Three nested disc springs, 28 × 14.2 × 1.5 mm, press a chip stack with 8,500 N. Their inner edges point down and would dig into the plastic insulator below. Design the piece that goes between.

It sits in a round seat in the insulator, 27.4 mm across with a rim 1.2 mm high, and should spread the load over that seat. It must also keep the springs central on the stack axis. Measured from the face where the lowest spring rests, the clamp plate lies 4.66 mm up. It can come down to 4.5 mm if the springs are pressed flat, and the piece must never touch it. The springs' edges are rounded to 0.2 mm.

The load is steady, at up to 120 °C in silicone gel. We need 40,000 a year, two per module.

The springs bear on a narrow ring, so the surface must be hard while the core stays tough. I use 16MnCr5, cold headed from wire, case hardened and ground flat underneath.

A flange 27 mm across and 2.5 mm thick fills the seat with 0.2 mm play and spreads the ring load: 8,500/573 = 15 MPa on average. The pressure will be higher under the ring than at the rim.

A 14 mm hub guides the springs with 0.1 mm radial play. It is 4.2 mm high with a 0.5 mm chamfer, so its straight part ends at 3.7 mm and still holds the third spring, which starts at 3 mm. Above the hub 0.46 mm stays free, and 0.3 mm with the springs flat.

The hub's root has a 0.2 mm radius to match the springs' edges. No undercut is needed, so the piece leaves a closed die directly.

The model, in CadQuery:

```python
"""Thrust piece. Its hub guides the disc springs, and its flange spreads their force over the insulator.

z = 0 is the flange's underside; the lowest spring rests at z = 2.5.
"""

import cadquery as cq

FOOT_D = 27
EDGE_R = 0.5
THRUST_T, HUB_D, HUB_H, HUB_ROOT = 2.5, 14, 4.2, 0.2

piece = (
    cq.Workplane("XY")
    .circle(FOOT_D / 2)
    .extrude(THRUST_T)
    .faces(">Z")
    .edges()
    .chamfer(EDGE_R)
)
piece = piece.union(cq.Workplane("XY").circle(HUB_D / 2).extrude(THRUST_T + HUB_H))
root = piece.edges(cq.selectors.RadiusNthSelector(0)).edges("<Z")
piece = root.fillet(HUB_ROOT).faces(">Z").edges().chamfer(EDGE_R)

result = piece
```
